We need the body of a small steering servo, 40.6 × 20.3 mm outside, between a bottom cover (seam at 3 mm) and a gear cover (seam at 23.5). Heights run from the servo's base, x from its middle.

- Motor, from below: x −10.05, 17 mm can, face at 20.6, 5 mm bush, two 1.6 mm holes 10 apart, 3.7 mN m. Its 3.84 mm pinion reaches 24.1.
- Angle sensor (a potentiometer), from below: x 10.1, 10 mm square, 4.3 thick, face at 19.3, 4.5 mm bush and 3 mm shaft upward; one 2 mm screw with a 6.2 mm washer at x 2.9.
- Board: top face at 3.4.
- Gear pins, 1.5 mm: feet at 21 (x −0.9) and 25.7 (x −10.05).
- First gear: 15.66 mm, x −0.9, 22.7 to 23.8, its underside dished 0.3 deep and 9 mm across.
- Second gear: 15.55 mm, x −10.05, from 24.3 up, hollow underneath, 6.8 mm wide up to 27.85.
- Bearing: 6 mm bore, x 10.1, 26.2 to 28.7.
- Case screws: 2 mm, at ±17.9, ±7.7.
- Lead: through the end wall at x 20.3, in a rubber grommet whose notch is 5.6 mm wide, from 0.8 to 3.2.

The last gear mesh pushes with 72 N. Fuel mist and damp. 60,000 a year.

Motor and sensor come from below and gears from above, so the body is a tube with a deck across it. It is moulded in PBT-GF30, which resists fuel and hardly swells, so the gear centres stay put. Walls and deck are 1.2 mm, drafted 0.5°.

The short pin stands right over the motor pinion. A bridge from the deck spans the pinion and carries the pin's post, and it is open toward the first gear, which slides in sideways. Both pins press about 2 mm deep into bores drawn 0.015 mm tight. As moulded, these bores may measure 1.475 to 1.54 mm, so some pins will sit up to 0.04 mm loose; the gear cover, which holds their upper ends, keeps them in.

The bearing slips on a 5.98 mm journal, hollow so that the sensor's shaft passes through it. Four ribs grip the motor's can, and two pegs in its face holes take its torque. Two ribbed fences stop the sensor turning. Its screw boss ends 0.1 mm short, so the screw's washer clamps the sensor. Ledges seat the board. A 0.8 mm lip with small crush ribs centres the gear cover and holds it until the screws go in.

The part in FreeCAD (millimetres):

```python
"""Middle case."""

import math
import FreeCAD as App
import Part
from FreeCAD import Vector

CASE_L, CASE_W, CORNER_R = 40.6, 20.3, 1.2  # at the bottom seam
DRAFT = 0.5
WALL = 1.2
COVER_WALL = 1.1
BOTTOM_SEAM, COVER_SEAM = 3, 23.5
LIP_H, LIP_T, LIP_PLAY, LIP_RIB_PITCH = 0.8, 0.7, 0.1, 28
SEAM_BREAK = 0.12
ROOT_R = 0.4  # inside corners
OUTPUT_X, OUTPUT_CENTRES, PIN_CENTRES = 10.1, 11, 9.15
WHEEL_1_TIP = 15.66
CENTRE_X = OUTPUT_X - OUTPUT_CENTRES
MOTOR_X = CENTRE_X - PIN_CENTRES
FIT_PLAY = 0.1
SEAT_PLAY = 0.02
THRUST_PLAY, END_PLAY = 0.05, 0.1  # under each gear, and over each stack
CRUSH, CRUSH_RIB_R = 0.04, 0.3  # how far a rib is crushed, and its radius
LEAD_IN, SMALL_LEAD_IN = 0.3, 0.2
WHEEL_1_Z = (22.7, 23.8)
WHEEL_4_Z = (26.2, 31)
DISH_DEPTH = 0.3
PIN_D = 1.5
LONG_PIN_Z = 21
SHORT_PIN_Z = 25.7
PIN_PRESS = 0.015
PIN_BOSS_D = 3.2
LONG_BOSS_D = 4
BEARING_BORE = 6
BEARING_W = 2.5
LOWER_BEARING_Z = WHEEL_4_Z[0]
DECK_Z = 22.4
DECK_RIB_T, DECK_RIB_H = 0.9, 1.2
JOURNAL_D, JOURNAL_FOOT_D, JOURNAL_TOP = BEARING_BORE - SEAT_PLAY, 7, LOWER_BEARING_Z + BEARING_W
BRIDGE_D, CHAMBER_D, CHAMBER_TOP, BRIDGE_TOP, POST_TOP = 6.3, 4.3, 24.5, 25.6, 27.8
GEAR_ROOM, SLIDE_IN = 0.25, 0.45  # round the tips of the first gear, and its way in under the bridge
POCKET_Z, POCKET_T, POCKET_ARC, POCKET_PLAY = 12, 0.9, 100, 0.1
POCKET_RIBS, POCKET_RIB_R, POCKET_RIB_Z = 4, 0.5, 13
PEG_D, PEG_H = 1.4, 0.8
FENCE_L, FENCE_T, FENCE_Z, FENCE_RIB_PITCH = 6, 1, 16.4, 4.6
ARM_W, CLAMP_PAD_W = 1.2, 4.6  # of the potentiometer's seat
SCREW_D = 2
SCREW_PILOT = 1.7
SCREW_CLEAR = 2.3
SCREW_X, SCREW_Y = 35.8, 15.4  # pattern
SCREW_BOSS_R, COVER_BOSS_R = 2, 1.9
POT_SCREW_X = 2.9
POT_SCREW_L = 5
POT_BOSS_D = 4.2
POT_NIP = 0.1  # the boss is this much short, so that the washer clamps the potentiometer against its pad
BOARD_T = 0.8
BOARD_Z = 2.6
BOARD_TOP = BOARD_Z + BOARD_T
LEDGE_X, LEDGE_Y, LEDGE_T = (-4, OUTPUT_X), 7, 0.8  # ribs of the middle case on which it is seated, and their inner edge
MOTOR_D = 17
MOTOR_L = 17
MOTOR_BUSH_D = 5
MOTOR_BUSH_H = 1
MOTOR_HOLE_PITCH = 10
MOTOR_GAP = 0.2  # over the board; it takes up the motor's length when the tags are soldered
MOTOR_FACE = BOARD_TOP + MOTOR_GAP + MOTOR_L
POT_W = 10
POT_H = 4.3
POT_FACE = 19.3
POT_BUSH_D = 4.5
POT_SHAFT_D = 3
WIRE_D = 1.2
NECK_W = 5.6
NECK_H = 2.4
LEAD_Z = BOARD_Z - WIRE_D / 2
UP = Vector(0, 0, 1)
DOWN = Vector(0, 0, -1)


def lean(height):
    """How far a drafted wall leans in over that height."""
    return height * math.tan(math.radians(DRAFT))


SEAM_INSET = lean(COVER_SEAM - BOTTOM_SEAM)
DECK_UNDER = DECK_Z - WALL
WAIST_Z = (BOTTOM_SEAM + COVER_SEAM) / 2  # where the screw holes are narrowest
SCREWS = [(i * SCREW_X / 2, j * SCREW_Y / 2) for i in (-1, 1) for j in (-1, 1)]


def lines(points):
    return [Part.LineSegment(a, b).toShape() for a, b in zip(points, points[1:])]


def four_corners(corner, z):
    """A closed wire with that corner in all four quadrants; an arc goes through its middle three points."""
    corners = []
    for i, j in ((1, 1), (-1, 1), (-1, -1), (1, -1)):
        points = [Vector(i * x, j * y, z) for x, y in corner]
        corners.append(points if i * j > 0 else points[::-1])
    edges = []
    middle = len(corner) // 2
    for k, points in enumerate(corners):
        edges += lines([corners[k - 1][-1]] + points[:middle])
        edges.append(Part.Arc(*points[middle - 1:middle + 2]).toShape())
        edges += lines(points[middle + 1:])
    return Part.Wire(edges)


def outline(inset, z):
    """The plan of the case, that far inside the bottom seam."""
    x, y, r = CASE_L / 2 - inset, CASE_W / 2 - inset, CORNER_R - inset
    bulge = r * (1 - math.sqrt(0.5))
    return four_corners([(x, y - r), (x - bulge, y - bulge), (x - r, y)], z)


def room(inset, boss_r, z):
    """The plan of a room inside the walls, less the four screw bosses."""
    x, y = CASE_L / 2 - inset, CASE_W / 2 - inset
    screw_x, screw_y = SCREW_X / 2, SCREW_Y / 2
    diagonal = boss_r * math.sqrt(0.5)
    return four_corners([(x, screw_y - boss_r), (screw_x, screw_y - boss_r), (screw_x - diagonal, screw_y - diagonal),
                         (screw_x - boss_r, screw_y), (screw_x - boss_r, y)], z)


def hanging_block(x, y, length, width, height):
    """A drafted block under the deck, centred on x and y"""
    sections = []
    for inset, z in ((0, DECK_UNDER), (lean(height), DECK_UNDER - height)):
        a, b = length / 2 - inset, width / 2 - inset
        sections.append(Part.makePolygon([Vector(x + i * a, y + j * b, z)
                                          for i, j in ((-1, -1), (1, -1), (1, 1), (-1, 1), (-1, -1))]))
    return Part.makeLoft(sections, True, True)


def crush_rib(foot, length, radius=CRUSH_RIB_R, direction=UP):
    """A round rib along z, pointed at its far end"""
    point = min(2 * radius, length / 2)
    rib = Part.makeCylinder(radius, length - point, foot, direction)
    return rib.fuse(Part.makeCone(radius, radius / 3, point, foot + direction * (length - point), direction))


def pin_socket(mouth, d, depth):
    """A plain blind bore from its mouth downward, with its lead-in"""
    socket = Part.makeCylinder(d / 2, depth, mouth, DOWN)
    return socket.fuse(Part.makeCone(d / 2 + SMALL_LEAD_IN, d / 2, SMALL_LEAD_IN, mouth, DOWN))


def lower_room():
    """The drafted room under the deck"""
    inward = lean(DECK_UNDER - BOTTOM_SEAM)
    space = Part.makeLoft([room(WALL, SCREW_BOSS_R, BOTTOM_SEAM),
                           room(WALL + inward, SCREW_BOSS_R + inward, DECK_UNDER)], True, True)
    return space.makeFillet(ROOT_R, [e for e in space.Edges if e.CenterOfMass.z > DECK_UNDER - 0.01])


lip_inset, lip_r = SEAM_INSET + COVER_WALL + LIP_PLAY, COVER_BOSS_R + LIP_PLAY
pocket_r = MOTOR_D / 2 + POCKET_PLAY
case = Part.makeLoft([
    outline(SEAM_BREAK, BOTTOM_SEAM),
    outline(lean(SEAM_BREAK), BOTTOM_SEAM + SEAM_BREAK),
    outline(SEAM_INSET - lean(SEAM_BREAK), COVER_SEAM - SEAM_BREAK),
    outline(SEAM_INSET + SEAM_BREAK, COVER_SEAM),
], True, True)

# Lip for the gear cover, sunken deck and the room under it
lip_top = COVER_SEAM + LIP_H
lip = Part.makeLoft([
    room(lip_inset, lip_r, COVER_SEAM),
    room(lip_inset, lip_r, lip_top - SMALL_LEAD_IN),
    room(lip_inset + SMALL_LEAD_IN, lip_r + SMALL_LEAD_IN, lip_top),
], True, True)
deck_inset, deck_r, inward = lip_inset + LIP_T, lip_r + LIP_T, lean(lip_top - DECK_Z)
sunken = Part.makeLoft([room(deck_inset, deck_r, lip_top), room(deck_inset + inward, deck_r + inward, DECK_Z)], True, True)
case = case.fuse(lip).cut(sunken).cut(lower_room())

# Ribs on the lip centre the gear cover, and hold it until it is screwed
rib_inset = lip_inset - LIP_PLAY - CRUSH + CRUSH_RIB_R
places = [(i * LIP_RIB_PITCH / 2, j * (CASE_W / 2 - rib_inset)) for i in (-1, 1) for j in (-1, 1)]
places += [(i * (CASE_L / 2 - rib_inset), 0) for i in (-1, 1)]
case = case.fuse([crush_rib(Vector(x, y, COVER_SEAM), LIP_H) for x, y in places])

# Bridge over the motor pinion, open toward the first gear, with the post for the short pin
bridge = Part.makeCylinder(BRIDGE_D / 2, BRIDGE_TOP - DECK_Z, Vector(MOTOR_X, 0, DECK_Z))
bridge = bridge.cut(Part.makeCylinder(WHEEL_1_TIP / 2 + GEAR_ROOM, BRIDGE_TOP - DECK_Z + 2, Vector(CENTRE_X, 0, DECK_Z - 1)))
post = Part.makeCylinder(PIN_BOSS_D / 2, POST_TOP - CHAMBER_TOP, Vector(MOTOR_X, 0, CHAMBER_TOP))
case = case.fuse(bridge).fuse(post)

# Seat of the motor: a ring, a cross rib and two pegs that keep it from turning
seat = Vector(MOTOR_X, 0, MOTOR_FACE)
seat_h = DECK_UNDER - MOTOR_FACE
ring = Part.makeCylinder(MOTOR_BUSH_D / 2 + WALL, seat_h, seat)
slot_r, slot_y = (PEG_D + 0.4) / 2, (MOTOR_HOLE_PITCH + 3) / 2
a, b = seat + Vector(slot_r, -slot_y, 0), seat + Vector(slot_r, slot_y, 0)
c, d = seat + Vector(-slot_r, slot_y, 0), seat + Vector(-slot_r, -slot_y, 0)
cross_rib = Part.Face(Part.Wire([
    Part.LineSegment(a, b).toShape(),
    Part.Arc(b, seat + Vector(0, slot_y + slot_r, 0), c).toShape(),
    Part.LineSegment(c, d).toShape(),
    Part.Arc(d, seat + Vector(0, -slot_y - slot_r, 0), a).toShape(),
])).extrude(Vector(0, 0, seat_h))
pegs = [Part.makeCone(PEG_D / 2 - 0.15, PEG_D / 2, PEG_H, Vector(MOTOR_X, j * MOTOR_HOLE_PITCH / 2, MOTOR_FACE - PEG_H))
        for j in (-1, 1)]
case = case.fuse([ring, cross_rib]).fuse(pegs)
case = case.cut(Part.makeCylinder((MOTOR_BUSH_D + SEAT_PLAY) / 2, MOTOR_BUSH_H + 2 * END_PLAY, seat))
case = case.cut(Part.makeCone(MOTOR_BUSH_D / 2 + LEAD_IN, MOTOR_BUSH_D / 2, LEAD_IN, seat))
case = case.cut(Part.makeCylinder(CHAMBER_D / 2, CHAMBER_TOP - MOTOR_FACE, seat))

# Curved wall of the motor pocket, and four ribs between which the can is pressed
slope = lean(DECK_UNDER - POCKET_Z)
profile = [(pocket_r + slope + LEAD_IN, POCKET_Z), (pocket_r + slope + POCKET_T, POCKET_Z), (pocket_r + 2 * slope + POCKET_T, DECK_UNDER),
           (pocket_r, DECK_UNDER), (pocket_r + slope, POCKET_Z + 2 * LEAD_IN)]
profile = Part.Face(Part.makePolygon([Vector(MOTOR_X + r, 0, z) for r, z in profile + profile[:1]]))
pocket = profile.revolve(Vector(MOTOR_X, 0, 0), UP, POCKET_ARC)
pocket = pocket.rotated(Vector(MOTOR_X, 0, 0), UP, -POCKET_ARC / 2)
case = case.fuse(pocket)
rib_r = MOTOR_D / 2 - CRUSH + POCKET_RIB_R
ribs = []
for i in range(POCKET_RIBS):
    angle = 2 * math.pi * i / POCKET_RIBS
    foot = Vector(MOTOR_X + rib_r * math.cos(angle), rib_r * math.sin(angle), DECK_UNDER)
    ribs.append(crush_rib(foot, DECK_UNDER - POCKET_RIB_Z, POCKET_RIB_R, DOWN))
case = case.fuse(ribs)

# Ledges that seat the board; two of them tie the pocket's wall to the sides
ledge_h = DECK_UNDER - BOARD_TOP
ledge_l = (CASE_W - WALL) / 2 - LEDGE_Y + lean(ledge_h)
case = case.fuse([hanging_block(x, j * (CASE_W - WALL - ledge_l) / 2, LEDGE_T + 2 * lean(ledge_h), ledge_l, ledge_h)
                  for x in LEDGE_X for j in (-1, 1)])

# Bosses into which the gear pins are pressed; the long pin's floor stands on the pocket's wall
thrust_z = WHEEL_1_Z[0] + DISH_DEPTH - THRUST_PLAY
case = case.fuse(Part.makeCylinder(LONG_BOSS_D / 2, thrust_z - MOTOR_FACE, Vector(CENTRE_X, 0, MOTOR_FACE)))
for x, mouth, floor in ((CENTRE_X, thrust_z, LONG_PIN_Z), (MOTOR_X, POST_TOP, SHORT_PIN_Z)):
    case = case.cut(pin_socket(Vector(x, 0, mouth), PIN_D - PIN_PRESS, mouth - floor))

# Ribbed, hollow journal on which the lower bearing slips down to a shoulder, scalloped for the first gear's way in
rib_w = CASE_W - 2 * lip_inset - LIP_T
rib_l = CASE_L / 2 - lip_inset - LIP_T / 2 - OUTPUT_X
deck_ribs = [
    Part.makeBox(DECK_RIB_T, rib_w, DECK_RIB_H, Vector(OUTPUT_X - DECK_RIB_T / 2, -rib_w / 2, DECK_Z)),
    Part.makeBox(rib_l, DECK_RIB_T, DECK_RIB_H, Vector(OUTPUT_X, -DECK_RIB_T / 2, DECK_Z)),
]
journal_h = JOURNAL_TOP - DECK_Z
journal_foot = Part.makeCone(JOURNAL_FOOT_D / 2 + lean(LOWER_BEARING_Z - DECK_Z), JOURNAL_FOOT_D / 2, LOWER_BEARING_Z - DECK_Z,
                             Vector(OUTPUT_X, 0, DECK_Z))
journal = Part.makeCylinder(JOURNAL_D / 2, journal_h, Vector(OUTPUT_X, 0, DECK_Z))
journal = journal.makeChamfer(LEAD_IN, [e for e in journal.Edges if e.CenterOfMass.z > JOURNAL_TOP - 0.01])
case = case.fuse(deck_ribs).fuse([journal_foot, journal])
scallop_r = WHEEL_1_TIP / 2 + END_PLAY
scallop = Part.makeCone(scallop_r, scallop_r + lean(journal_h), journal_h, Vector(CENTRE_X + SLIDE_IN, 0, DECK_Z))
scallop = scallop.common(Part.makeBox(OUTPUT_X - CENTRE_X - LONG_BOSS_D, JOURNAL_FOOT_D, journal_h + 2,
                                      Vector(CENTRE_X + LONG_BOSS_D, -JOURNAL_FOOT_D / 2, DECK_Z - 1)))
case = case.cut(scallop)

# Seat of the potentiometer: a ring with arms to all four edges, and a pad over all that the washer presses
pot_seat = Vector(OUTPUT_X, 0, POT_FACE)
pot_seat_h = DECK_UNDER - POT_FACE
pot_ring_r = POT_BUSH_D / 2 + 1
pad_x = POT_SCREW_X + POT_BOSS_D / 4
case = case.fuse([
    Part.makeCone(pot_ring_r - lean(pot_seat_h), pot_ring_r, pot_seat_h, pot_seat),
    hanging_block(OUTPUT_X, 0, POT_W, ARM_W, pot_seat_h),
    hanging_block(OUTPUT_X, 0, ARM_W, POT_W + FENCE_T, pot_seat_h),
    hanging_block((pad_x + OUTPUT_X) / 2, 0, OUTPUT_X - pad_x, CLAMP_PAD_W, pot_seat_h),
])
case = case.cut(Part.makeCylinder((POT_BUSH_D + FIT_PLAY) / 2, pot_seat_h, pot_seat))
case = case.cut(Part.makeCone(POT_BUSH_D / 2 + LEAD_IN, POT_BUSH_D / 2, LEAD_IN, pot_seat))
bore_r = POT_SHAFT_D / 2 + 0.1
case = case.cut(Part.makeCone(bore_r + lean(JOURNAL_TOP - DECK_UNDER), bore_r, JOURNAL_TOP - DECK_UNDER,
                              Vector(OUTPUT_X, 0, DECK_UNDER)))

# Two fences, tied to the ledges, whose ribs grip its body so that it cannot turn, and the boss for its screw
fence_h = DECK_UNDER - FENCE_Z
fences = []
for j in (-1, 1):
    fences.append(hanging_block(OUTPUT_X, j * (POT_W + FENCE_T + FIT_PLAY) / 2, FENCE_L, FENCE_T, fence_h))
    fences.append(hanging_block(OUTPUT_X, j * (POT_W / 2 + FENCE_T + LEDGE_Y) / 2, LEDGE_T, LEDGE_Y - POT_W / 2, fence_h))
case = case.fuse(fences)
case = case.fuse([crush_rib(Vector(OUTPUT_X + i * FENCE_RIB_PITCH / 2, j * (POT_W / 2 + CRUSH_RIB_R - CRUSH), DECK_UNDER),
                            fence_h, direction=DOWN) for i in (-1, 1) for j in (-1, 1)])
boss_h = DECK_UNDER - POT_FACE + POT_H - POT_NIP
boss = Vector(POT_SCREW_X, 0, DECK_UNDER - boss_h)
case = case.fuse(Part.makeCone(POT_BOSS_D / 2, POT_BOSS_D / 2 + lean(boss_h), boss_h, boss))
case = case.cut(Part.makeCylinder(SCREW_PILOT / 2, POT_SCREW_L + 0.6, boss))
case = case.cut(Part.makeCone(SCREW_D / 2 + 0.1, SCREW_PILOT / 2, LEAD_IN, boss))

# Screw holes, drafted from both ends, and the top of the notch for the grommet
narrow = SCREW_CLEAR / 2 - lean(WAIST_Z - BOTTOM_SEAM)
for x, y in SCREWS:
    case = case.cut(Part.makeCone(narrow, SCREW_CLEAR / 2, COVER_SEAM - WAIST_Z, Vector(x, y, WAIST_Z)))
    case = case.cut(Part.makeCone(SCREW_CLEAR / 2, narrow, WAIST_Z - BOTTOM_SEAM, Vector(x, y, BOTTOM_SEAM)))
case = case.cut(Part.makeBox(4 * WALL, NECK_W, NECK_H, Vector(CASE_L / 2 - 2 * WALL, -NECK_W / 2, LEAD_Z - NECK_H / 2)))

result = case.removeSplitter()
Part.show(result)
```
